Heights count from the top face of a 5 × 13 × 4 mm ball bearing, on the common axis.

- Job: collects the turning of three planet gears in a prosthetic hand and passes it to a pinion.
- Planets: bore 3.03 mm, 4 mm wide, lower faces at 3.2 mm, orbit radius 5.85 mm, 120° apart. They run on hardened 3 × 6 mm dowels, which this part holds.
- Pinion end: a square, 4 mm across flats, from 0 to 3 mm.
- The bearing's inner ring, 7.6 mm across, turns with the part; its outer ring and the housing beside it stand still at height 0.
- Housing bore: 18 mm.
- 1.5 Nm in either direction at about 120 rpm, in grease.
- 2,000 needed each year.

A disc with one square hole and three pin seats does this job. It is turned from 42CrMo4, the seats are reamed in a jig, and the square is broached.

The disc is 17 mm across, which leaves 0.5 mm all round in the housing and 1.2 mm of steel outside the pins. A 7 mm boss, 0.4 mm high, rests on the bearing's inner ring alone and lifts the disc clear of everything that stands still. The top face is at 3.1 mm, 0.1 mm under the planets.

The square hole is 4.03 mm, so the carrier slides on to the pinion, which it grips over its full 3 mm.

The pin seats are 2.98 mm, a press fit on the dowels, through the disc's 2.7 mm. Each pin carries 1.5 Nm / 5.85 mm / 3 = 85 N. At the planet's middle, 2.1 mm out, that bends the pin with 180 / 2.65 = 68 MPa.

CAD program (build123d, mm):

```python
"""Output carrier."""

from math import cos, dist, radians, sin
from build123d import *

def polar(radius, angle, centre=(0, 0)):
    return centre[0] + radius * cos(radians(angle)), centre[1] + radius * sin(radians(angle))


SQUARE_HOLE = 4.03
FINE_MODULE = 0.3
SUN_TEETH = 10
PLANET_TEETH = 29
PLANET_ORBIT = FINE_MODULE * (SUN_TEETH + PLANET_TEETH) / 2
THIRDS = (0, 120, 240)
PIN_SEAT = 2.98
OUTPUT_CARRIER = ((2, 0), (3.5, 0), (3.5, 0.4), (8.5, 0.4, 0.3), (8.5, 3.1, 0.3), (2, 3.1))


def chamfered(profile):
    """A half section's corners (radius, height); a third number breaks that corner."""
    corners = []
    for before, corner, after in zip((profile[-1], *profile), profile, (*profile[1:], profile[0])):
        for toward in (before, after) if len(corner) > 2 else ():
            corners.append(tuple(c + (t - c) * corner[2] / dist(corner[:2], toward[:2]) for c, t in zip(corner[:2], toward)))
        corners += [corner] * (len(corner) == 2)
    return corners


def half_section(profile):
    with BuildSketch(Plane.XZ) as face:
        Polygon(*chamfered(profile), align=None)
    return face.sketch


def pad(plane, width, length, corner, start, end, mode=Mode.ADD, taper=0):
    """A rounded block between two heights above a plane."""
    with BuildSketch(plane.offset(start)) as face:
        RectangleRounded(width, length, corner) if corner else Rectangle(width, length)
    extrude(face.sketch, end - start, dir=plane.z_dir, taper=taper, mode=mode)


def rod(plane, spots, d, start, end, mode=Mode.ADD):
    """Cylinders between two heights above a plane."""
    with Locations(plane.offset((start + end) / 2)), Locations(*spots):
        Cylinder(d / 2, abs(end - start), mode=mode)


def bore(plane, spots, d, start, end):
    rod(plane, spots, d, start, end, Mode.SUBTRACT)


with BuildPart() as carrier:
    revolve(half_section(OUTPUT_CARRIER), Axis.Z)
    pad(Plane.XY, SQUARE_HOLE, SQUARE_HOLE, 0, 0, 4, Mode.SUBTRACT)
    bore(Plane.XY, [polar(PLANET_ORBIT, turn) for turn in THIRDS], PIN_SEAT, 0, 4)

result = carrier.part
```
